Left side frame of a tracked stair climber; 600 a year, wet stairs. Datum: x forward from the column pivot, z above the floor, y out from the middle.
- Slide strip, 6 thick, screwed beneath: top at z 38.75 from x -140 to 160, falling to 32.6 at x 555; rearward it climbs at 45° after a 66 radius.
- Track: y 98 to 149.
- Frame bolts (x, z): M6 (-16, 60) and M8 (91, 60) at y 84; M6 (162, 60), (348, 60) and M8 (-217, 131) at y 79.
- M12 axle (-281, 213), y 79; slides 7 down, 3 up the 45° line.
- Gearbox plate, y 90: 9 mm fit bolts (534.2, 98.7), (532.1, 58.7).
- Swinging 20 mm pin (-80, 53), between y 89 and 157; 980 N upward at y 195 and 1.33 kN downward at y 84.5.
- Motor end, 76 across, at (459, 83), reaches y 132; its brush holders, 82 across fore and aft and 18 high, reach y 125; a crank enters from outside.
- One stair nose may press with 740 N.

The mating faces lie at five depths, so a gravity casting in A356 suits better than a welded plate. Its faces and the strip's seat are milled.

The web is 7 mm thick. It starts at y 79 in the rear, moves out to 121 over the strip, passes the motor at 141 and returns to an 8 mm pad at 90. Under the motor its top drops to z 62, which lets the crank in. Less than 30 mm of height is left there, so the web thickens to 13 mm. The front brush holder clears the web's return to the pad by only 0.9 mm, and that face stays as cast, so casting tolerance can make them touch. The return's inner face must move 2 mm forward, which gives 2.8 mm of room and leaves at least 7.5 mm of wall.

The pin's boss is 68 mm long. The two loads on the pin's ends tilt it the same way: 980 N × 72 mm + 1,330 N × 38.5 mm = 122 N m, which the boss takes as a couple of about 2.7 kN.

One fit bolt has a reamed hole. The other has a slot 0.5 mm longer each way along their pitch, so the two pitches need not agree exactly. A skirt at y 151.5 keeps the track from wandering outward.

The model, in CadQuery:

```python
"""Left rail. x runs forward from the column pivot and y is the height above the floor, the brief's z. The functions draw a right rail with z outward from the middle; the mirror at the end makes it the left one, whose outward way, the brief's y, is -z."""

import math
import cadquery as cq

SIDES = (-1, 1)
TOOTH_PITCH = 22.225
WHEEL_TEETH = 16
TOOTH_TIP = 7.75
LUG_TIP = 18
PITCH_R = WHEEL_TEETH * TOOTH_PITCH / math.tau
DRIVE = (611, PITCH_R + LUG_TIP)
BEND, BEND_R = (-140, 105), 80
RAMP_ANGLE, RAMP = 45, 176
CREST_X = 160
STUD = (-80, 53)
RAMP_BOLT = (-217, 131)
LINER_T = 6
GUIDE = TOOTH_TIP + LINER_T  # the rail's underside, above the pitch line
FOOT_END_X, PAD_END_X, FOOT_RAMP, FOOT_IN_Y, FOOT_SLOPE, SHELF_T = 555, 546, 112, 96, 0.18, 5.2
SKIRT_IN_Y, SKIRT_Y, SKIRT_H, SKIRT_TOE = 151.5, 156, 14, (36, 7)  # the skirt ends 6.75 above a stair nose that lies between two lugs
WEB_IN_Y, WEB_Y, RAMP_PLATE_Y, PAD_Y, PAD_T = 121, 128, 86, 90, 8
BOSS_Y, STUD_BOSS_Y, STUD_BOSS_D = 157, 89, 30  # both ends are faced
FRAME_BOLT_Z, LEG_BOLT_X, MEMBER_X, MEMBER_SCREW_Y, FRONT_BOLT_Y = 60, 91, (-16, 162, 348), 127, 148
LINER_SCREW_X, LINER_SCREW_RAMP, LINER_SCREW_Y = (-110, 40, 220, 390, 480), (30, 95), 108
STOCK, DRAFT = 1, 1.5
PLATE_T, PLATE_Y = 5, 74
LEG_Y = PLATE_Y + PLATE_T
AXLE_D = 12
LINK_PIN_D = 20
CASE_TILT = 3
CASE_POSTS = [(78, s * 20) for s in SIDES]
FIT_HOLE = 9.02
FIT_SLOT = 0.5
PITCH = {3: 0.5, 4: 0.7, 5: 0.8, 6: 1, 8: 1.25, 10: 1.5, 12: 1.75}
CLEARANCE = {3: 3.4, 4: 4.5, 5: 5.5, 6: 6.6, 8: 9, 10: 11, 12: 13}


def polar(centre, radius, angle):
    return (centre[0] + radius * math.cos(math.radians(angle)), centre[1] + radius * math.sin(math.radians(angle)))


def bearing_to(a, b):
    return math.degrees(math.atan2(b[1] - a[1], b[0] - a[0]))


def slanted(origin, angle, along, across):
    """A point so far along a line at that angle, and so far to its left."""
    return polar(polar(origin, along, angle), across, angle + 90)


def ramp(along, above):
    """A point up the ramp from the end of the bend, above the track's pitch line."""
    return slanted(BEND, 180 - RAMP_ANGLE, along, BEND_R - above)


def guide_z(x):
    """The height of the rail's underside."""
    level = BEND[1] - BEND_R
    return GUIDE + level - max(x - CREST_X, 0) * (level - LUG_TIP) / (DRIVE[0] - CREST_X)


def on_case(x, y):
    return slanted(DRIVE, 180 - CASE_TILT, x, y)


def outline(*corners, plane="XY", origin=(0, 0, 0)):
    """A closed wire through corners (x, y), or (x, y, radius) where one is rounded; the first is sharp."""
    path = cq.Workplane(plane, origin=origin).moveTo(*corners[0])
    for k, corner in enumerate(corners[1:], 1):
        if len(corner) == 2:
            path = path.lineTo(*corner)
            continue
        here, radius = cq.Vector(*corner[:2]), corner[2]
        back = (cq.Vector(*corners[k - 1][:2]) - here).normalized()
        on = (cq.Vector(*corners[(k + 1) % len(corners)][:2]) - here).normalized()
        half = back.getAngle(on) / 2
        reach = radius / math.tan(half)
        start, end = here + back * reach, here + on * reach
        middle = here + (back + on).normalized() * (radius / math.sin(half) - radius)
        path = path.lineTo(start.x, start.y).threePointArc((middle.x, middle.y), (end.x, end.y))
    return path.close()


def section_face(corners, x, y=0):
    """A section (outward, up) that stands across the rail at x."""
    return cq.Face.makeFromWires(outline(*corners, plane="ZY", origin=(x, y, 0)).val())


def turned(*corners):
    """A solid of revolution about z through corners (r, z)."""
    return outline(*corners, plane="XZ").revolve(360, (0, 0, 0), (0, 1, 0))


def tapped_hole(size, depth):
    """A blind thread that runs down from z = 0, with the tap drill's run-on and point."""
    core, end = (size - PITCH[size]) / 2, -depth - 2 * PITCH[size]
    return turned((0, 0), (size / 2, 0), (size / 2, -depth), (core, -depth), (core, end), (0, end - 0.6 * core))


def through(diameter, *places):
    """Holes through everything along z."""
    return cq.Workplane("XY").pushPoints(list(places)).circle(diameter / 2).extrude(300)


def boss(diameter, root, end):
    """A cast boss from its root at z to its free end, where it has that diameter."""
    flare = abs(end - root) * math.tan(math.radians(DRAFT))
    return turned((0, root), (diameter / 2 + flare, root), (diameter / 2, end), (0, end))


WEB_INSIDE = [(-330, LEG_Y - STOCK), (-207, LEG_Y - STOCK), (-170, WEB_IN_Y), (220, WEB_IN_Y), (435, 141), (496, 141), (513, PAD_Y - STOCK), (560, PAD_Y - STOCK)]
WEB_OUTSIDE = [(-330, RAMP_PLATE_Y), (-209, RAMP_PLATE_Y, 12), (-173, WEB_Y, 20), (220, WEB_Y, 200), (435, 154, 200), (503, 154, 6), (520, PAD_Y + PAD_T, 4), (560, PAD_Y + PAD_T)]
WEB_BLENDS = [(-330, CREST_X, 5), (CREST_X, 392, 4), (392, 505, 0), (505, 560, 3)]  # from x to x, and the radius between the foot and the web's outer face
WEB_EDGE_R, FOOT_EDGE_R, HUMP_TOP = 2.5, 3, 90


def along_guide(section):
    """A section (outward, up) drawn along the guide: ramp, bend, level run and front run."""
    level = guide_z(0)
    rear, crest = (section_face(section, x, level) for x in (BEND[0], CREST_X))
    hinge = cq.Vector(*BEND, 0), cq.Vector(*BEND, -1)
    up_ramp = cq.Vector(*polar((0, 0), FOOT_RAMP, 180 - RAMP_ANGLE), 0)
    bend = cq.Solid.revolve(rear, RAMP_ANGLE, *hinge)
    runs = [
        cq.Solid.extrudeLinear(rear.rotate(*hinge, RAMP_ANGLE), up_ramp),
        cq.Solid.extrudeLinear(rear, cq.Vector(CREST_X - BEND[0], 0, 0)),
        cq.Solid.extrudeLinear(crest, cq.Vector(FOOT_END_X - CREST_X, guide_z(FOOT_END_X) - level, 0)),
    ]
    return cq.Workplane(obj=bend.fuse(*runs).clean())


def guide_line(above=0, past=0):
    """The rail's underside in the side view, from the top of the ramp forward."""
    radius = BEND_R - GUIDE - above
    corner = (BEND[0] - radius * math.tan(math.radians(RAMP_ANGLE / 2)), guide_z(0) + above, radius)
    return [ramp(FOOT_RAMP + past, GUIDE + above), corner, (CREST_X, guide_z(CREST_X) + above), (FOOT_END_X + past, guide_z(FOOT_END_X + past) + above)]


def below_guide():
    line = guide_line(past=10)
    return outline(*line, (line[-1][0], -100), (line[0][0] - 100, -100), (line[0][0] - 100, line[0][1] - 100))


def inboard():
    """All that lies on the inner side of the web."""
    return outline(*WEB_INSIDE, (560, 0), (-330, 0), plane="XZ", origin=(0, 400, 0)).extrude(600)


def inner_blend(start, end):
    """The blend between the shelf and the web's inner face, from one place (x, outward) to the next."""
    (x0, y0), (x1, y1), reach = start, end, 6
    low, high = (guide_z(x) + SHELF_T - 0.1 for x in (x0, x1))
    face, toe = y0 + 0.1, y0 - reach
    section = [(y0 + 1, low - 3), (toe, low - 3), (toe, low), (face, low, 5), (face, low + reach), (y0 + 1, low + reach)]
    return cq.Solid.extrudeLinear(section_face(section, x0), cq.Vector(x1 - x0, high - low, y1 - y0))


def outer_edges(part):
    """The edges that bound the upright faces on a rail's outer side."""
    faces = [face for face in part.faces().vals() if abs(face.normalAt().y) < 1e-6 and face.normalAt().z > 0.1]
    edges = [edge for face in faces for edge in face.Edges()]
    return [edge for edge in edges if sum(edge.isSame(other) for other in edges) == 1]


def foot_edges(part, foot):
    """The edges where the web's outer face stands on the foot."""
    found = []
    for edge in outer_edges(part):
        middle = edge.positionAt(0.5)
        if middle.x > ramp(FOOT_RAMP, 0)[0] + 25 and middle.z < SKIRT_Y - 1:
            if foot.val().distance(cq.Vertex.makeVertex(*middle.toTuple())) < 0.01:
                found.append(edge)
    return found


def rail_casting():
    under = [(SKIRT_IN_Y, -2.5 * STOCK), (SKIRT_IN_Y, -SKIRT_H + 0.2), (SKIRT_Y, -SKIRT_H)]
    draft = 1.5 * STOCK / (SKIRT_IN_Y - 70)
    wedge = [(70, -STOCK), *under, (SKIRT_Y, 3, FOOT_EDGE_R), (70, 3 + (SKIRT_Y - 70) * FOOT_SLOPE)]
    shelf = [(FOOT_IN_Y, -STOCK - draft * (FOOT_IN_Y - 70)), under[0], (SKIRT_IN_Y, SHELF_T + 0.8), (FOOT_IN_Y, SHELF_T - 0.7)]
    toe = [(FOOT_END_X - SKIRT_TOE[0], guide_z(FOOT_END_X) - SKIRT_H), (FOOT_END_X + 1, guide_z(FOOT_END_X) - SKIRT_H - 2), (FOOT_END_X + 1, guide_z(FOOT_END_X) - SKIRT_H + SKIRT_TOE[1])]
    hump = [(STUD[0] + 26, 76, 20), (STUD[0] + 12, HUMP_TOP, 14), (STUD[0] - 12, HUMP_TOP, 14), (STUD[0] - 26, 76, 20)]
    side = [ramp(FOOT_RAMP - 2, GUIDE + 0.5), *guide_line(0.5)[1:], (FOOT_END_X, guide_z(FOOT_END_X) + 7), (PAD_END_X, guide_z(FOOT_END_X) + 14, 10), (PAD_END_X, 114, 6), (498, 114, 6), (492, 62, 15), (435, 62, 200), (330, 80, 200), (220, 84, 200),
            (80, 86, 20), (52, 76, 40), *hump, (-150, 76, 30), (-176, 90, 14), (-203, 186, 20), ramp(RAMP + 20, PITCH_R + 21) + (18,), ramp(RAMP + 20, PITCH_R - 21) + (18,), ramp(FOOT_RAMP + 12, GUIDE + 20) + (6,)]

    web = outline(*side, origin=(0, 0, LEG_Y - STOCK)).extrude(SKIRT_Y - LEG_Y + STOCK, taper=1)
    web = web.intersect(outline(*WEB_INSIDE, *WEB_OUTSIDE[::-1], plane="XZ", origin=(0, 300, 0)).extrude(600))
    web = web.newObject([edge for edge in outer_edges(web) if 0 < edge.Center().x < CREST_X and edge.Center().y > STUD[1]]).fillet(WEB_EDGE_R)

    foot = along_guide(wedge).cut(inboard())
    body = foot.union(web)
    rail = cq.Workplane("XY")
    for start, end, radius in WEB_BLENDS:
        stretch = body.intersect(cq.Workplane("XY").box(end - start, 600, 600).translate(((start + end) / 2, 0, 0)))
        if radius:
            stretch = stretch.newObject(foot_edges(stretch, foot)).fillet(radius)
        rail = rail.union(stretch)

    rail = rail.union(along_guide(shelf).intersect(inboard()))
    line = [(BEND[0], WEB_IN_Y), (CREST_X, WEB_IN_Y), *WEB_INSIDE[3:6]]
    for start, end in zip(line, line[1:]):
        rail = rail.union(cq.Workplane(obj=inner_blend(start, end)))

    # the post that braces the stud's boss
    post_h = HUMP_TOP - STUD[1] - 2
    post = (
        turned((0, 0), (STUD_BOSS_D / 2 - 1, 0), (STUD_BOSS_D / 2 - 1, post_h, 9), (0, post_h))
        .rotate((0, 0, 0), (1, 0, 0), -90)
        .translate((*STUD, WEB_IN_Y + 0.5))
        .intersect(cq.Workplane("XY", origin=(*STUD, WEB_IN_Y + 2)).rect(100, 100).extrude(50))
    )
    stud_boss = boss(STUD_BOSS_D, WEB_IN_Y + 1, STUD_BOSS_Y - STOCK).union(boss(STUD_BOSS_D, WEB_IN_Y, BOSS_Y + STOCK))
    rail = rail.union(post.union(stud_boss.translate((*STUD, 0))))

    rail = rail.cut(outline(*toe, origin=(0, 0, SKIRT_IN_Y - 1)).extrude(SKIRT_Y - SKIRT_IN_Y + 2, taper=DRAFT))
    for x, end, diameter in ((MEMBER_X[0], LEG_Y + PLATE_T, 17), (LEG_BOLT_X, LEG_Y + PLATE_T, 21), (MEMBER_X[1], LEG_Y, 17), (MEMBER_X[2], LEG_Y, 17)):
        rail = rail.union(boss(diameter, WEB_IN_Y + 1 if x < 220 else 140, end - STOCK).translate((x, FRAME_BOLT_Z, 0)))
    rail = rail.union(boss(14, 141, FRONT_BOLT_Y).translate((MEMBER_X[2], FRAME_BOLT_Z, 0)))

    # the seats of the members' screws
    seat = turned((0, MEMBER_SCREW_Y), (5.8, MEMBER_SCREW_Y), (6.6, WEB_Y + 1), (0, WEB_Y + 1))
    for x in MEMBER_X[:2]:
        rail = rail.cut(seat.translate((x, FRAME_BOLT_Z, 0)))
    # and of the ramp's
    ramp_seat = turned((0, RAMP_PLATE_Y), (7.8, RAMP_PLATE_Y), (8.3, RAMP_PLATE_Y + 10), (0, RAMP_PLATE_Y + 10))
    return rail.cut(ramp_seat.translate((*RAMP_BOLT, 0)))


def liner_screws():
    """Where the liner's screws enter the rail, and the way out of it."""
    slope = bearing_to(*guide_line()[2:])
    return [((x, guide_z(x)), -90 + slope * (x > CREST_X)) for x in LINER_SCREW_X] + [(ramp(along, GUIDE), -90 - RAMP_ANGLE) for along in LINER_SCREW_RAMP]


def make_right_rail():
    rail = rail_casting()
    rail = rail.cut(below_guide().extrude(SKIRT_IN_Y))  # the guide face
    for x0, x1, face in ((-330, -190, LEG_Y), (STUD[0] - 20, STUD[0] + 20, STUD_BOSS_Y), (-40, 110, LEG_Y + PLATE_T), (140, 370, LEG_Y), (500, 560, PAD_Y)):
        rail = rail.cut(cq.Workplane("XY").box(x1 - x0, 300, face, centered=False).translate((x0, 0, 0)))
    rail = rail.cut(cq.Workplane("XY", origin=(*STUD, BOSS_Y)).rect(60, 60).extrude(10))
    rail = (
        rail.cut(through(CLEARANCE[6], *((x, FRAME_BOLT_Z) for x in MEMBER_X)))
        .cut(through(CLEARANCE[8], (LEG_BOLT_X, FRAME_BOLT_Z), RAMP_BOLT))
        .cut(through(FIT_HOLE, on_case(*CASE_POSTS[0])))
        .cut(fit_slot().extrude(PAD_Y + 2 * PAD_T))
        .cut(through(LINK_PIN_D + 0.03, STUD))
        .cut(axle_slot().extrude(100))
    )
    for place, way in liner_screws():
        mouth = cq.Plane(origin=(*place, LINER_SCREW_Y), xDir=(0, 0, 1), normal=(*polar((0, 0), 1, way), 0))
        rail = rail.cut(cq.Workplane(obj=tapped_hole(4, 7.5).val().moved(cq.Location(mouth))))
    return rail


def axle_slot():
    width = AXLE_D + 0.4
    return cq.Workplane("XY").pushPoints([ramp(RAMP - 2, PITCH_R)]).slot2D(10 + width, width, 180 - RAMP_ANGLE)


def fit_slot():
    """Holds the second fit bolt against the drive's torque, and lets its distance from the first stray"""
    return cq.Workplane("XY").pushPoints([on_case(*CASE_POSTS[1])]).slot2D(2 * FIT_SLOT + FIT_HOLE, FIT_HOLE, 90 - CASE_TILT)


result = make_right_rail().mirror("XY")
```
